The heat sink of an outdoor inverter closes a window in the box's back plate from behind. Rain and dust reach the sink side; the electronics are on the other. The joint between sink and plate needs a seal to IP65.

Positions are from the centre of the sink.
- Sink: flat face, 274 mm wide and 410 mm high.
- Window in the plate: 244 × 380 mm, corner radius 3 mm, centred.
- Back plate: aluminium, 2 mm, and easily bowed between screws.
- Sixteen M4 screws pass from inside the box into blind threads in the sink. They lie at ±128 mm across with ±39, ±117 and ±196 mm up, and at ±43 mm across with ±196 mm up.
- A steel ring round each screw, 8 mm outside and 2 mm thick, sets the gap.
- Another casting's flange starts 2 mm beside the sink.
- Air from -40 to 60 °C; the sink reaches about 70 °C.
- Yearly need: 50,000.

The rings hold the gap at 2 mm, so the seal must fill that gap without bending a 2 mm plate between screws up to 86 mm apart. Solid rubber would push too hard. Closed-cell EPDM foam is soft, takes up no water, and stands weather and 70 °C. At 3 mm thick it is squeezed by (3 - 2) / 3 = 33%.

The gasket follows the sink's outline and the window, which gives a frame 15 mm wide. It is die-cut in one piece, because a frame made of strips would have a possible leak at every joint.

Sixteen holes of 8 mm take the rings and keep them in place while the sink is put on. The screw holes in the plate open into the box, so water must be stopped before it reaches them. The foam outside the rings does this: the screws lie 9 mm in from the edge, which leaves 9 - 4 = 5 mm. The 2 mm on the window side is not needed as a barrier.

CAD program (build123d, mm):

```python
"""Sink gasket.

x runs across and y up; the sink's centre lies at (45, 463), its face on z = 0.
"""

from build123d import *

def row(middle, pitch, count):
    return [middle + pitch * (k - (count - 1) / 2) for k in range(count)]


def grid(across, up):
    return [(a, b) for b in up for a in across]


def grown(span, by):
    return span[0] - by, span[1] + by, span[2] - by, span[3] + by


def corners(span, inset):
    inner = grown(span, -inset)
    return grid(inner[:2], inner[2:])


SINK = (-92, 182, 258, 668)
SINK_Y = (SINK[0] + SINK[1]) / 2
SINK_LAND = 15
SINK_SCREW_IN = 9
SINK_WINDOW_R = 3
GASKET_T, GASKET_STOP = 3, (4.1, 8, 2)  # closed-cell EPDM foam, too soft to bow the back plate, squeezed 33% down to a DIN 988 ring round each screw
SINK_WINDOW, SINK_SCREW_LINE = grown(SINK, -SINK_LAND), grown(SINK, -SINK_SCREW_IN)
SINK_Z = (SINK[2] + SINK[3]) / 2
SINK_SCREWS = corners(SINK, SINK_SCREW_IN) + grid(SINK_SCREW_LINE[:2], row(SINK_Z, 78, 4)) + grid(row(SINK_Y, 86, 2), SINK_SCREW_LINE[2:])


def panel(span, radius=0, mode=Mode.ADD):
    left, right, bottom, top = span
    with Locations(((left + right) / 2, (bottom + top) / 2)):
        if radius:
            RectangleRounded(right - left, top - bottom, radius, mode=mode)
        else:
            Rectangle(right - left, top - bottom, mode=mode)


def discs(spots, d, mode=Mode.ADD):
    with Locations(*spots):
        Circle(d / 2, mode=mode)


def holes(spots, d):
    discs(spots, d, Mode.SUBTRACT)


with BuildPart() as gasket:
    with BuildSketch():
        panel(SINK, 2)
        panel(SINK_WINDOW, SINK_WINDOW_R, Mode.SUBTRACT)
        holes(SINK_SCREWS, GASKET_STOP[1])
    extrude(amount=GASKET_T)

result = gasket.part
```
